A chip bin hangs under a milling machine on two horizontal rods and is pulled off forwards to be emptied. Each rod slides in a steel tube welded into the bin.

- Tube: bore 12 mm, 180 mm long. Its rear end stops against the rod's bracket.
- Bracket: 9 mm thick with a 6.6 mm hole; the rod starts at its front face.
- The bin must come free within 130 mm of pull, with no latch or tool.
- Vibration from the cutter must not shake it off.
- It has to go back on easily, though the operator can't see the rods' ends.
- Load: a full bin of about 4 kg, so 20 N a rod, at worst at the tip.
- Chips and damp hands; 600 a year.

Friction has to hold the bin, so the rod carries a rubber ring. A groove 2 mm wide and 9.5 mm across at its floor, 12 mm from the tip, takes a 9.5 × 1.5 O-ring. The ring stands 12.5 mm across and is squeezed 0.25 mm a side in the tube.

The rod is 11.7 mm thick, for 0.3 mm of play in a tube that has been welded, and 120 mm long, so the bin is free after 120 mm. The last 2 mm taper to 8 mm to find the tube.

Strength decides nothing: 20 N at the tip gives 2.4 N m, or 16 MPa at the threaded end. I turn it from C45 and nickel-plate it against rust and scuffing. An M6 thread 13 mm deep takes one screw through the bracket.

The part in CadQuery (millimetres):

```python
"""Bin rod."""

import cadquery as cq

PITCH = {3: 0.5, 4: 0.7, 5: 0.8, 6: 1, 8: 1.25, 10: 1.5, 12: 1.75, 14: 2}
ROD_LENGTH = 120
RING_AT = 12 - ROD_LENGTH


def turn(*profile):
    """Revolves a profile of (diameter, z) about z."""
    return (
        cq.Workplane("XZ")
        .polyline([(d / 2, z) for d, z in profile])
        .close()
        .revolve(360, (0, 0, 0), (0, 1, 0))
    )


def tap(body, d, depth):
    """Blind threads; the core hole goes two pitches further."""
    core = round(d - PITCH[d] + 0.01, 1)
    return body.faces(">Z").workplane().cboreHole(core, d, depth, depth + 2 * PITCH[d])


rod = turn(
    (0, 0),
    (11.7, 0),
    (11.7, RING_AT + 1),
    (9.5, RING_AT + 1),
    (9.5, RING_AT - 1),
    (11.7, RING_AT - 1),
    (11.7, 2 - ROD_LENGTH),
    (8, -ROD_LENGTH),
    (0, -ROD_LENGTH),
)
rod = tap(rod, 6, 13)

result = rod
```
